This part closes the front of a direct-drive motor, holds its front bearing and seals the shaft where it enters the wet bowl of a spin rinse dryer.

- Datum: the rear face of the bowl's back, which is 12.7 mm thick with a 70 mm bore. Four M6 threads lie at radius 62 mm, at 45° to the vertical.
- Motor housing: its face is 10 mm behind the datum, with an 85.05 mm bore and four M5 threads at radius 48.5 mm, also at 45°. The motor's air gap is 0.6 mm.
- Bearing 6205 (52 x 15 mm): from 24 to 9 mm behind the datum.
- Lip seal 25 x 40 x 7: its rear face is 5.4 mm ahead.
- A 38 mm slinger turns with the shaft, 3 to 5 mm behind.
- The frame leaves a 146 mm opening round the part.
- The shaft falls 10° to the rear, so any leak runs toward the bearing, which must stay dry.
- Bearing load: up to 735 N turning with the rotor, plus about 130 N of weight, at 2,600 rpm.
- Build rate: 150 a year.

Water that passes the seal runs downhill to the bearing, so it needs a way out first. Between seal and bearing is a chamber 46 mm across, where the slinger throws it off. A 5 mm hole drains it from the chamber's lowest side, ahead of the bearing. The hole alone would not keep the bearing dry: it ends 1 mm short of it, and the chamber's floor falls another 0.18 mm over that distance, so water would run on to the bearing. A groove 50 mm across therefore runs round the chamber's wall, from 3.5 to 7.5 mm behind the datum, where the hole opens. Its floor falls 0.7 mm to the rear, and the lip left behind it stands 2 mm high and holds the water back. The hole is 1 mm wider than the groove, so it also empties the rear corner, where the water gathers.

- **Material:** 316L, as the nose is wetted by the bowl. It is turned from a billet.
- **Centring:** the 85 mm spigot and the bearing seat are cut in one chucking. An offset between them would eat into the 0.6 mm air gap.
- **Bearing shoulder:** the 46 mm chamber leaves 3 mm for the 52 mm outer ring to seat on. The inner 2 mm of that is the groove's lip, 1.5 mm thick and 1 mm at the drain hole; the motor's preload spring presses the ring on it with only 150 N.
- **Bearing seat:** bored 52.012 mm, it is 0.012 to 0.025 mm loose on the outer ring. Left so, the ring would creep and wear the seat under the 735 N that turn with the rotor. It is therefore bonded in with bearing retaining compound, which fills that gap. The compound goes on in a thin film, clear of the balls, with an activator, as it cures slowly on 316L; it must cure before the motor runs. To change the bearing, the shield is taken off the motor with the shaft, and the shaft is pressed out to the rear. The seal, slinger and O-ring come out too, as the heat could ruin them and the magnets on the shaft. The bare shield is then heated until the bond lets go.
- **Nose:** 69.95 mm across, it ends flush with the bowl's inner face, so no step stands round its edge. Water can still stay in the 0.5 mm chamfer and in the 0.025 mm gap behind it, as far as the O-ring.
- **Face seal:** an O-ring groove of 80 mm mean diameter lies inside both screw circles, so no screw hole needs its own seal.
- **Housing screws:** their heads are sunk 5.5 mm, so the 140 mm flange seats flat on the bowl.

The model, in FreeCAD:

```python
"""Front shield."""

import math
import FreeCAD as App
import Part
from FreeCAD import Vector

SLAB = 12.7  # 1/2 in plate
CLEAR = {3: 3.4, 4: 4.5, 5: 5.5, 6: 6.6, 8: 9}  # clearance holes
Y = Vector(0, 1, 0)
Z = Vector(0, 0, 1)
NOSE_D, SHIELD_D, SHIELD_T, SHIELD_SPIGOT = 70, 140, 10, 14
SHIELD_RING, SHIELD_GROOVE, WEEP_D, WEEP_Z, HOUSING_SCREW_SINK = (78, 2), (2.8, 1.5), 5, -5.5, (9.5, 5.5)
CATCH_D, CATCH_W = 50, 4  # groove over the drain hole, which is wider and so empties its corners
SHIELD_BOLT_R = 62
HOUSING_BOLT_R = 48.5
FRONT_BEARING = (25, 33.6, 52, 15)
FRONT_BEARING_Z = -SHIELD_T - SHIELD_SPIGOT
SEAL_Z = 5.4
H7 = 0.012  # the bearing seat is bored so much over size, and the ring bonded in
SHAFT_SEAL = (25, 40, 7)


def polar(r, angle):
    return r * math.cos(math.radians(angle)), r * math.sin(math.radians(angle))


def circle_of(r, count, start=0):
    return [polar(r, start + 360 * k / count) for k in range(count)]


def at_z(z, points):
    return [(x, y, z) for x, y in points]


def drill(shape, d, depth, mouths, way=-Z):
    return shape.cut([Part.makeCylinder(d / 2, depth, Vector(*p), way) for p in mouths])


def turn(*points):
    """Revolves an outline of radii and heights about z."""
    corners = [Vector(r, 0, z) for r, z in points]
    face = Part.Face(Part.makePolygon(corners + corners[:1]))
    return face.revolve(Vector(0, 0, 0), Z, 360)


FRAMELESS_MOTOR_OD = 85  # stator's outer diameter

outside, wide = FRONT_BEARING[2:]
spigot_r = FRAMELESS_MOTOR_OD / 2
nose_r = (NOSE_D - 0.05) / 2
bearing_r = (outside + H7) / 2
seal_r = SHAFT_SEAL[1] / 2
groove_inner = (sum(SHIELD_RING) - SHIELD_GROOVE[0]) / 2
groove_outer = (sum(SHIELD_RING) + SHIELD_GROOVE[0]) / 2

part = turn(
    # spigot, flange and nose
    (spigot_r - 0.5, FRONT_BEARING_Z),
    (spigot_r, FRONT_BEARING_Z + 0.5),
    (spigot_r, -SHIELD_T),
    (SHIELD_D / 2, -SHIELD_T),
    (SHIELD_D / 2, 0),
    (groove_outer, 0),
    (groove_outer, -SHIELD_GROOVE[1]),
    (groove_inner, -SHIELD_GROOVE[1]),
    (groove_inner, 0),
    (nose_r, 0),
    (nose_r, SLAB - 0.5),
    (nose_r - 0.5, SLAB),
    # seal and bearing bores, with their lead-ins
    (seal_r + 0.4, SLAB),
    (seal_r, SLAB - 0.4 / math.tan(math.radians(20))),
    (seal_r, SEAL_Z),
    (32 / 2, SEAL_Z),
    (32 / 2, 1),
    (46 / 2, 1),
    (46 / 2, WEEP_Z + CATCH_W / 2),
    (CATCH_D / 2, WEEP_Z + CATCH_W / 2),
    (CATCH_D / 2, WEEP_Z - CATCH_W / 2),
    (46 / 2, WEEP_Z - CATCH_W / 2),  # the lip from here to the bearing holds the water back
    (46 / 2, FRONT_BEARING_Z + wide),
    (bearing_r, FRONT_BEARING_Z + wide),
    (bearing_r, FRONT_BEARING_Z + 0.5 / math.tan(math.radians(30))),
    (bearing_r + 0.5, FRONT_BEARING_Z),
)
part = drill(part, CLEAR[6], SHIELD_T, at_z(0, circle_of(SHIELD_BOLT_R, 4, 45)))
for d, depth in ((CLEAR[5], SHIELD_T), HOUSING_SCREW_SINK):
    part = drill(part, d, depth, at_z(0, circle_of(HOUSING_BOLT_R, 4, 45)))
part = drill(part, WEEP_D, SHIELD_D / 2, [(0, -SHIELD_D / 2 - 1, WEEP_Z)], Y)  # drain for what passes the seal

result = part
Part.show(result)
```
